Air pressure tries to push a small cylinder's rod seal out of the front of its body. This piece keeps it in, for the cylinder's life.

- Datum: the recess floor, level with the seal's heel; outward positive
- Recess in the aluminium body: 10.5 mm diameter, 1.35 mm deep
- Inside it, the seal pocket opens to 9.6 mm at the floor
- Seal: 6 x 9 mm nitrile lip seal, pushing outward with 37 N at proof pressure
- Rod: 6 mm, sliding at up to 500 mm/s; must not be touched
- The body's rim is punched inward over the piece at assembly and needs 0.7 mm of depth above it
- Exposed to room air and wiping, -10 to 60 °C
- 10,000 a year

A flat ring does this job, and a compound die pierces and blanks it in one stroke, so hole and rim stay concentric. It sits exposed beside a sliding rod, hence 304 stainless strip.

The thickness is 0.6 mm, which leaves 0.75 mm of the recess for the rim metal that is punched over it. The outside is 10.35 mm: it drops into the recess with 0.15 mm of play and still rests on the floor outside the 9.6 mm opening. The hole is 7 mm. That keeps 0.5 mm from the rod all round and backs the seal's heel from 7 to 9 mm diameter.

The part in CadQuery (millimetres):

```python
"""Seal retainer."""

import cadquery as cq

rod_d = 6
MOUTH_GAP = 1  # on diameter, ahead of the seal
RECESS_D, RETAINER_T, RETAINER_PLAY = 10.5, 0.6, 0.15
mouth_d = rod_d + MOUTH_GAP

result = (
    cq.Workplane("YZ")
    .circle((RECESS_D - RETAINER_PLAY) / 2)
    .circle(mouth_d / 2)
    .extrude(RETAINER_T)
)
```
